One side frame of a folding toy quadcopter carries two rotors; upright, its ends pass for motorcycle wheels. Datum in mm: x forward from the middle, v up from the rotor line, w outward from the toy's middle plane.

- Rotors: x ±61, v 0, along w. Each has two 3 × 2.6 bushes, flanges seated at w 11.3 and 19.
- Motors: 8.5 × 20, along x at w 23.4, |x| 31.7 to 51.7. Under each lies a rubber pad, 6 × 4 × 1.5, at |x| 40.
- A pod cover closes each motor's trough and gears at w 21. A 1.4 screw at |x| 68.8, v 0 and a snap loop on each side, centred at |x| 41, hold it.
- Propellers: 67 across, blades below w 5. Walls must not reach them.
- The hinged cover sits at w 18, with 1.7 screws at (8.5, 18), (−7, 18), (13.8, 2), (−10.5, 2).
- A polypropylene wheel module clips in round each rotor from the w 8.5 side; its barbs reach radius 35.7. Its roller, radius 15.5 at v −26.5, w 7 to 10.6, protrudes below.
- A landing skid's two pegs, tapered from 2.3 to 1.9 mm, push in at x 13.5 and −7.5, v −5.
- Load: 5 N along w at a rotor.
- 100,000 yearly.

Crashes and repeated clipping call for a plastic that bends before it cracks, and the wheel module is polypropylene. The same material here keeps their fit equal in damp or heat, so the wing is one PP moulding.

Each rotor gets a ring 78 mm across, 5.5 mm beyond the blade tips. The ring is 9.5 mm deep with a 0.7 mm wall, held by the arm and two thin struts. Its four catches sit near these supports, where it is stiffest. A notch 30.8 mm wide lets the roller through.

The motors lie in open saddles along the arms. Two ribs, 0.9 mm thick and 4.8 mm high, run from motor to motor. At the arm's root, 34 mm from the rotor, 5 N gives 170 N mm. Ribs and floor together have a section modulus of about 12 mm³, so the stress is about 14 MPa, half of PP's yield. Slit sockets spring open to grip the skid's pegs.

The part in build123d (millimetres):

```python
"""Right wing."""

import functools
from math import atan2, degrees, radians, tan
from build123d import *

ROTOR_X = 61  # half the wheelbase
FRAME = 0.7
DRAFT = 1.0
GAP = 0.1  # between neighbouring shells
LEAD = 0.3  # lead-in chamfers
PRESS = 0.06  # a bush in its seat
PIP, PIP_HIGH = 1.4, 0.3  # one pip on a propeller of type A and on its arm, two on type B
SMALL_CLEAR = 1.6
SMALL_BOSS = 3.4
CLEAR = 1.9
RING_R, RING_BORE, RING_FACE_R = 39, 35.8, 37.1
RING_W0, RING_KNEE, RING_W1 = 8.5, 12.5, 18
NOTCH_HALF, NOTCH_W = 15.4, 11.2
STRUT_ANGLE, STRUT_WIDE, STRUT_DEEP = 60, 1.3, 1.6
STRUT_LINE = [(6.5, 21), (24, 20.2), (36.4, 18)]  # radius, w of its upper edge
CATCH_ANGLES, CATCH_WIDE, CATCH_R, CATCH_W = (42, -42, 160, 200), 2, 35.0, 11  # ledges that the module clips onto, near the struts and the arm, where the ring is stiffest
SHELF_W1, SKIRT_W = 18, 9.5
SHELF_W0 = SHELF_W1 - FRAME
PLATE_X0 = -22.7
PLATE_X1 = 25.7
PLATE_V1 = 22.5
FIN_V_FRONT, FIN_V_REAR = -16, -7.3
ARM_R = 6.2
ARM_END = 28.4
SEAM_W = 21
MOTOR_W = 23.4
BULGE_X = (21.3, -18)  # centres of the arm cover's round ends
POD_R, POD_BOSS, POD_BOSS_W0, POD_BOSS_W1 = 7.2, 5.4, 11.3, 19
NUB_U = 7.8
NUB_SEAT = 20
NUB_BOSS = 4.4
LOOP_U = -20
LOOP_LONG = 11.5
LOOP_BAR = 1.3
LUG_HIGH = 0.5
LUG_W = 17.8
ARM_SCREWS = [(8.5, 18), (-7, 18), (13.8, 2), (-10.5, 2)]
SPAR_V, SPAR_WAIST, SPAR_JOG, SPAR_THICK = 4.9, -1.4, 4.5, 0.9  # two ribs that run from motor to motor under the covers
GATE_POST, SADDLE_W, STOP_W = (-3, SPAR_V), 22.8, 20.5  # the motor's stops end 0.4 under its pinion's teeth
ARM_PIPS = (-20, -23)
LEAD_WAYS = (20.5, -19)  # x at which the motor leads cross the hinge
SKID_X = 3
SKID_HALF = 10.5
SKID_V = -5
SKID_PEG = 2
SKID_BOSS = 4.2
SKID_SLIT = 1.0
SKID_SLIT_DEEP = 5
MOTOR_D = 8.5
MOTOR_LONG = 20
MOTOR_U = -9.3
PAD_FENCE, PAD_GRIP = 0.8, 0.1  # a low fence pinches the pad all round
SADDLE_U = (MOTOR_U - 1.8, MOTOR_U - MOTOR_LONG + 2)
PAD_U = -21
PAD_LONG = 6
PAD_WIDE = 4
PAD_CORNER = 1
BUSH_D = 3
BUSH_LONG = 2.6
SHAFT = 1.5
CLIP_BARB = 0.7


def turned(profile):
    """A solid of revolution about z from (radius, z) corners."""
    return Solid.revolve(Face(Wire.make_polygon([(r, 0, z) for r, z in profile])), 360, Axis.Z)


def cone(x, y, root, tip, d, draft=DRAFT):
    """A round body of diameter d at its root that narrows toward its tip."""
    return Pos(x, y) * turned([(0, root), (d / 2, root), (d / 2 - abs(tip - root) * tan(radians(draft)), tip), (0, tip)])


def block(x0, x1, y0, y1, root, tip, draft=DRAFT):
    """A block of these sides at its root that narrows toward its tip."""
    long, wide, high, way = abs(x1 - x0), abs(y1 - y0), abs(tip - root), 1 if tip > root else -1
    less, foot = high * tan(radians(draft)), Plane((min(x0, x1), (y0 + y1 + way * wide) / 2, root), x_dir=(1, 0, 0), z_dir=(0, -way, 0))
    return Solid.make_wedge(long, high, wide, less, less, long - less, wide - less, foot)


def bore(x, y, mouth, end, d, lead=LEAD, draft=0.0):
    """A cored hole with a lead-in at its mouth."""
    way = 1 if end > mouth else -1
    return Pos(x, y) * turned([(0, mouth), (d / 2 + lead, mouth), (d / 2, mouth + way * lead), (d / 2 - abs(end - mouth) * tan(radians(draft)), end), (0, end)])


def along_x(shape, y, z):
    """Lays a shape that was drawn along z on the line through (y, z) along x."""
    return Pos(0, y, z) * Rot(0, 90, 0) * shape


def outline(points):
    """A closed face on the xy plane; a point in a list of its own is passed by an arc."""
    edges, ring = [], [*points, points[0]]
    for k, point in enumerate(points):
        if isinstance(point, list):
            edges.append(Edge.make_three_point_arc(ring[k - 1], point[0], ring[k + 1]))
        elif not isinstance(ring[k + 1], list):
            edges.append(Edge.make_line(point, ring[k + 1]))
    return Face(Wire(edges))


def across(points, y0=-40, y1=40):
    """A side profile (x, z), extruded along y."""
    return Solid.extrude(Plane.XZ.offset(-y0) * outline(points), (0, y1 - y0, 0))


def lengthwise(points, x0, x1):
    """A cross profile (y, z), extruded along x."""
    return Solid.extrude(Plane.YZ.offset(x0) * outline(points), (x1 - x0, 0, 0))


def rib_along(line, thick, root, tip, draft=0.6):
    """A drafted rib that follows a line of (x, y) corners, with mitred bends."""
    ways = [(Vector(b) - Vector(a)).normalized() for a, b in zip(line, line[1:])]
    mitres = [Vector(-a.Y - b.Y, a.X + b.X) / (1 + a.dot(b)) for a, b in zip([ways[0], *ways], [*ways, ways[-1]])]
    level = lambda z, half: Wire.make_polygon([Vector(*corner, z) + mitre * half * side for side in (1, -1) for corner, mitre in list(zip(line, mitres))[::side]])
    return Solid.make_loft([level(root, thick / 2), level(tip, thick / 2 - abs(tip - root) * tan(radians(draft)))], True)


def revolved(points, angle=360):
    """A profile (radius, z) with arcs, turned about z."""
    return Solid.revolve(Plane.XZ * outline(points), angle, Axis.Z)


def ring_inside(wall=FRAME):
    """The room within a guard ring, or with a smaller wall a body that ends inside the ring."""
    r, top = RING_R - wall, RING_W1 - wall
    return revolved([(0, RING_W0 - 1), (r, RING_W0 - 1), (r - 0.18, RING_KNEE), [(r - 0.63, 15.2)], (RING_FACE_R - 0.55 * wall, top), (0, top)])


def strut_profile(up, down):
    (r0, w0), (r1, w1), (r2, w2) = STRUT_LINE
    return [(r0, w0 - up), [(r1, w1 - up)], (r2, w2 - up * 0.7), (r2, w2 - down * 0.7), [(r1, w1 - down)], (r0, w0 - down)]


def stations():
    """The front and the rear rotor of a wing, with u pointing away from the body."""
    return [Pos(ROTOR_X, 0), Pos(-ROTOR_X, 0) * Rot(0, 0, 180)]


def shelf(inset, root, tip):
    """The middle of the wing, between the rings: a drafted box with a slanted lower edge."""
    fall = atan2(FIN_V_FRONT - FIN_V_REAR, PLATE_X1 - PLATE_X0)
    slant = Pos(PLATE_X0, FIN_V_REAR) * Rot(0, 0, degrees(fall)) * block(-20, 70, inset, 60, root, tip, 0.6)
    return block(PLATE_X0 + inset, PLATE_X1 - inset, -30, PLATE_V1 - inset, root, tip, 0.6) & slant


def arm_pip(k):
    return cone(ARM_PIPS[k], 0, SHELF_W0, SHELF_W0 - PIP_HIGH, PIP, 30)


@functools.cache
def make_rotor_guard():
    """One end of a wing: ring, struts, motor trough and gear cup."""
    end, floor = ARM_END - ROTOR_X, SHELF_W1
    with BuildPart() as guard:
        add(revolved([(0, RING_W0), (RING_R, RING_W0), (RING_R - 0.15, RING_KNEE), [(RING_R - 0.6, 15.4)], (RING_FACE_R, RING_W1), (0, RING_W1)]))
        add(ring_inside(), mode=Mode.SUBTRACT)
        add(cone(0, 0, SHELF_W0, RING_W1, 2 * RING_BORE, 0), mode=Mode.SUBTRACT)
        for angle in CATCH_ANGLES:
            catch = across([(RING_R, RING_W0), (CATCH_R + CLIP_BARB + GAP, RING_W0), (CATCH_R + 0.02, CATCH_W - 0.5), (CATCH_R, CATCH_W), (RING_BORE - 0.05, CATCH_W), (RING_BORE + 0.08, RING_W1), (RING_R, RING_W1)])
            add(Rot(0, 0, angle) * (catch & block(30, 45, -CATCH_WIDE / 2, CATCH_WIDE / 2, RING_W1, RING_W0 - 1, 0.6)) & ring_inside(0.7 * FRAME))
        for angle in (STRUT_ANGLE, -STRUT_ANGLE):
            strut = across(strut_profile(0, STRUT_DEEP), -STRUT_WIDE / 2, STRUT_WIDE / 2)
            add(Rot(0, 0, angle) * strut.fillet(0.4, strut.edges().filter_by(GeomType.CIRCLE)))
            gusset = across([(RING_BORE + 0.05, RING_W1), (RING_R, RING_W1), (RING_R, RING_KNEE), (RING_BORE + 0.05, SHELF_W0 - 1)], -0.45, 0.45)
            add(Rot(0, 0, angle) * (gusset & ring_inside(0.7 * FRAME)))
        add(turned([(0, POD_BOSS_W0), (POD_BOSS / 2 - 0.3, POD_BOSS_W0), (POD_BOSS / 2, POD_BOSS_W0 + 1.6), (POD_BOSS / 2 + 0.03, 15.6), (POD_R + 0.1, SHELF_W0 + 0.2), (POD_R, SEAM_W), (0, SEAM_W)]))
        add(lengthwise([(0.3 - ARM_R, SHELF_W0), (ARM_R - 0.3, SHELF_W0), (ARM_R, SHELF_W0 + 0.3), (ARM_R - 0.07, SEAM_W), (0.07 - ARM_R, SEAM_W), (-ARM_R, SHELF_W0 + 0.3)], end, 0))
        add(block(-RING_FACE_R - 2.5, end + 1, 0.3 - ARM_R, ARM_R - 0.3, SHELF_W0, floor, 0))
        add(cone(0, 0, SEAM_W, floor, 2 * (POD_R - FRAME)), mode=Mode.SUBTRACT)
        add(block(end - 1, 0, FRAME + 0.07 - ARM_R, ARM_R - FRAME - 0.07, SEAM_W, floor), mode=Mode.SUBTRACT)
        add(cone(0, 0, floor, POD_BOSS_W1, POD_BOSS))
        add(bore(0, 0, POD_BOSS_W1, POD_BOSS_W1 - BUSH_LONG - GAP, BUSH_D - PRESS, 0.2), mode=Mode.SUBTRACT)
        add(bore(0, 0, POD_BOSS_W0, POD_BOSS_W0 + BUSH_LONG + GAP, BUSH_D - PRESS, 0.15), mode=Mode.SUBTRACT)
        add(cone(0, 0, POD_BOSS_W0, POD_BOSS_W1, SHAFT + 0.7, 0), mode=Mode.SUBTRACT)
        add(cone(NUB_U, 0, floor, SEAM_W, NUB_BOSS, 0) & cone(0, 0, floor, SEAM_W, 2 * POD_R - 0.6, 0))
        add(cone(NUB_U, 0, NUB_SEAT, SEAM_W, SMALL_BOSS, 0))
        add(cone(NUB_U, 0, 15, NUB_SEAT, 3, 0.6), mode=Mode.SUBTRACT)
        add(cone(NUB_U, 0, NUB_SEAT, SEAM_W, SMALL_CLEAR - 0.1, 0), mode=Mode.SUBTRACT)
        for u in SADDLE_U:  # motor saddles
            add(block(u - 0.45, u + 0.45, -5.6, 5.6, floor, SEAM_W, 0))
            add(block(u - 0.45, u + 0.45, -5.3, 5.3, SEAM_W, SADDLE_W, 0))
        add(along_x(cone(0, 0, MOTOR_U, MOTOR_U - MOTOR_LONG, MOTOR_D + GAP, 0), 0, MOTOR_W), mode=Mode.SUBTRACT)
        for u in (MOTOR_U + 0.6, MOTOR_U - MOTOR_LONG - 0.6):  # motor stops
            add(block(u - 0.5, u + 0.5, -2.5, 2.5, floor, STOP_W, 0.6))
        with BuildSketch(Plane.XY.offset(floor)):
            with Locations((PAD_U, 0)):
                RectangleRounded(PAD_LONG + 2 * PAD_FENCE, PAD_WIDE + 2 * PAD_FENCE, PAD_CORNER + PAD_FENCE)
                RectangleRounded(PAD_LONG - 2 * PAD_GRIP, PAD_WIDE - 2 * PAD_GRIP, PAD_CORNER - PAD_GRIP, mode=Mode.SUBTRACT)
        extrude(amount=PAD_FENCE)
        add(arm_pip(0))
        for side in (1, -1):  # lugs for the pod cover's loops
            lug = [(side * (ARM_R - 0.4), LUG_W), (side * (ARM_R + LUG_HIGH), LUG_W), (side * (ARM_R + LUG_HIGH), LUG_W + 0.6), (side * (ARM_R - 0.4), SEAM_W - 0.2)]
            add(lengthwise(lug, LOOP_U - LOOP_LONG / 2 + LOOP_BAR + 0.3, LOOP_U + LOOP_LONG / 2 - LOOP_BAR - 0.3))
            add(block(end, SADDLE_U[1], side * SPAR_V, side * (ARM_R - FRAME / 2), floor, SEAM_W, 0))  # ties the trough's wall to its spar
    return guard.part


@functools.cache
def wing_frame():
    """The right wing, without the marks in which the two wings differ."""
    with BuildPart() as wing:
        add(shelf(-0.05, SKIRT_W, SHELF_W1))
        add(shelf(FRAME, SKIRT_W, SHELF_W0).cut(*[place * cone(0, 0, RING_W0, RING_W1, 2 * RING_R + 0.1, -0.6) for place in stations()]), mode=Mode.SUBTRACT)
        add(block(PLATE_X0 - 1.2, PLATE_X0 + 0.3, 0.3 - ARM_R, ARM_R - 0.3, 11, SHELF_W1, 0))  # web under the rear arm
        for place in stations():
            add(place * ring_inside(FRAME / 2), mode=Mode.SUBTRACT)
            add(place * cone(0, 0, SHELF_W0, RING_W1, 2 * RING_BORE + 1, 0), mode=Mode.SUBTRACT)
            add(place * make_rotor_guard())
        for x in (ROTOR_X, -ROTOR_X):  # way for the roller
            add(block(x - NOTCH_HALF, x + NOTCH_HALF, -45, -28, RING_W0, NOTCH_W, 0), mode=Mode.SUBTRACT)
        slit_w = SKIRT_W + SKID_SLIT_DEEP
        for x in (SKID_X + SKID_HALF, SKID_X - SKID_HALF):  # skid sockets
            add(cone(x, SKID_V, SHELF_W0, SKIRT_W, SKID_BOSS, 0.6))
            add(block(x - 0.45, x + 0.45, SKID_V, SKID_V + 4.5, SHELF_W0, slit_w, 0.6))
            add(bore(x, SKID_V, SKIRT_W, SHELF_W0 - 0.2, SKID_PEG, draft=0.6), mode=Mode.SUBTRACT)
            add(block(x - SKID_SLIT / 2 - 0.06, x + SKID_SLIT / 2 + 0.06, SKID_V - 3, SKID_V + 3, SKIRT_W, slit_w, 0.6), mode=Mode.SUBTRACT)
        end, (front, rear) = ROTOR_X + SADDLE_U[1], BULGE_X
        waisted = [(end, -SPAR_V), (front, -SPAR_V), (front - SPAR_JOG, SPAR_WAIST), (rear + SPAR_JOG, SPAR_WAIST), (rear, -SPAR_V), (-end, -SPAR_V)]
        for line in ([(end, SPAR_V), (-end, SPAR_V)], waisted):  # spars, which carry each arm's section through its root
            add(rib_along(line, SPAR_THICK, SHELF_W1, SADDLE_W))
        add(cone(*GATE_POST, SHELF_W1, SADDLE_W, 2.2))  # the mould fills from here, under the arm cover
        for x, v in ARM_SCREWS:
            add(bore(x, v, SHELF_W1, SHELF_W0, CLEAR, 0.2), mode=Mode.SUBTRACT)
        for x in LEAD_WAYS:  # way for the motor leads
            add(block(x - 2, x + 2, PLATE_V1 - 4, PLATE_V1 + 1, SHELF_W1, SHELF_W0 - 1.6, 0), mode=Mode.SUBTRACT)
    return wing.part


with BuildPart() as wing:
    add(wing_frame())
    add(stations()[0] * arm_pip(1))

result = wing.part
```
